A low rail ties the two rear posts of a tall cabinet together and holds up the rear edge of its floor. Heights are from the ground and depths from the case's rear face, in mm.

1. The posts' inner faces are 264 apart. Each post is 28 deep and 38 wide, and joints from the side already use its outer 23.
2. The floor is 12 thick, with its underside at 128. Its rear edge reaches to depth 22.6 and needs about 0.5 of room.
3. A 6 mm back panel covers the rail from behind; its lower edge is at 110.
4. The floor carries 10 kg; assume that all of it may press on this rail.
5. The floor slides in sideways before the second post closes the case.
6. Indoors; 60 a year.

Cherry, like the posts, routed from a strip 45 high and 22 thick. With 6 mm of back behind it, its front face lies flush with the posts at depth 28. Its lower edge lines up with the back's, at 110.

A groove along the whole front face, 6 deep and 12.2 high, takes the floor's edge. It is open at both ends, so the floor can slide in from the side, and it leaves 0.6 mm behind the floor.

Each end has a round-edged tenon, 26 high, 7.8 thick and 12 long, which stops 3 mm short of the side joints. With the full 100 N on this rail, each tenon carries 50 N over a section of about 190 mm², or 0.26 MPa in shear, where cherry bears about 10. The glue on its two flat cheeks, about 440 mm² together, carries 0.11 MPa, so glue alone is enough. The tenon sits mid-thickness, just behind the groove, so the groove doesn't cut into its root.

CAD program (OpenSCAD, mm):

```openscad
// Back rail. Its rear face lies on z = 0, with the case's front toward -z; y runs up from its lower edge.

$fn = 96;

WIDTH = 340;
POST_W = 38;
FRAME_T = 22; // the rail's thickness
OPENING = WIDTH - 2 * POST_W;
TENON_T = 8;
STUB_L = 12;
FIT = 0.1;
FLOOR_Z = 128;
FLOOR_T = 12;
HOUSING = 6;
BACK_RAIL_Z = 110;
BACK_RAIL_H = 45;
BACK_TENON = 26;

eps = 0.01;

// A round-edged tenon at each end of a rail.
module tenons(span, height, width, length) {
    d = TENON_T - 2 * FIT;
    translate([0, height, -FRAME_T / 2])
        rotate([90, 0, 90])
            linear_extrude(span + 2 * length, center = true)
                hull()
                    for (side = [-1, 1])
                        translate([side * (width - d) / 2, 0])
                            circle(d = d);
}

// The groove in the rail's front face that takes the floor's edge.
module housing(span, height) {
    translate([-span / 2 - eps, height, -FRAME_T - eps])
        cube([span + 2 * eps, FLOOR_T + 2 * FIT, HOUSING + eps]);
}

// Its groove takes the floor
module rail() {
    difference() {
        union() {
            translate([-OPENING / 2, 0, -FRAME_T])
                cube([OPENING, BACK_RAIL_H, FRAME_T]);
            tenons(OPENING, BACK_RAIL_H / 2, BACK_TENON, STUB_L);
        }
        housing(OPENING, FLOOR_Z - BACK_RAIL_Z);
    }
}

rail();
```
